Each leg of a heavy router stands on a foot plate that reaches out beyond it, and the levelling screw sits in that overhang. Two of these pieces per leg brace the overhang.

- Leg: 200 mm square tube with a vertical outer face.
- Foot plate: 20 mm thick, level, reaching 76 mm beyond that face.
- The M20 levelling screw stands 38 mm outside the face, on the leg's centre line. A spanner for its 30 mm hexagon needs room to swing.
- The pieces stand upright, 84 mm to each side of the centre line, and are welded to leg and plate.
- Worst load at one screw is 9 kN upward, when the loaded machine rests on its four corner feet and the gantry stands over two of them.
- Needed: 1200 a year.

A flat gusset does this job, laser-cut from 8 mm S235 with no bending or machining. It runs 75 mm out along the foot plate, 1 mm short of its edge, and 235 mm up the leg.

The screw's 9 kN acts 38 mm from the leg, which makes 342 N m, or 171 N m for each gusset. Along the leg the section is 8 x 235 mm, so the bending stress is 171,000 / 73,600 = 2.3 MPa. The gussets therefore hardly give. The foot plate itself still bends between them. Taken as a steel strip on two supports 160 mm apart, 56 mm wide without the screw's hole, it bears 9,000 x 160 / 4 = 360,000 N mm. That makes 360,000 / 3,733 = 96 MPa and a sag of 0.1 mm, so the plate stays flat enough while the machine is levelled.

The slope does not end in points. It stops 8 mm above the plate and 3 mm from the leg, because a feather edge would melt away under the weld.

With 8 mm plates at 84 mm either side, 160 mm stays open between them for the spanner.

The model, in build123d:

```python
"""Leg cheek, drawn lying flat: x runs out from the leg's face, y up from the foot plate, and z = 0 is the middle of its thickness."""

from build123d import *

UP = (0, 0, 1)
ADD = Mode.ADD
FLARE = 75
FLARE_H = 235
CHEEK_T = 8


def outline(points, r=0):
    with BuildSketch() as section:
        with BuildLine():
            Polyline(*points, close=True)
        make_face()
        if r:
            fillet(section.vertices(), r)
    return section.sketch


def along_z(section, z0, z1, mode=ADD):
    extrude(Plane.XY.offset(z0) * section, z1 - z0, dir=UP, mode=mode)


with BuildPart() as cheek:
    along_z(outline([(0, 0), (FLARE, 0), (FLARE, CHEEK_T), (3, FLARE_H), (0, FLARE_H)]), -CHEEK_T / 2, CHEEK_T / 2)

result = cheek.part
```
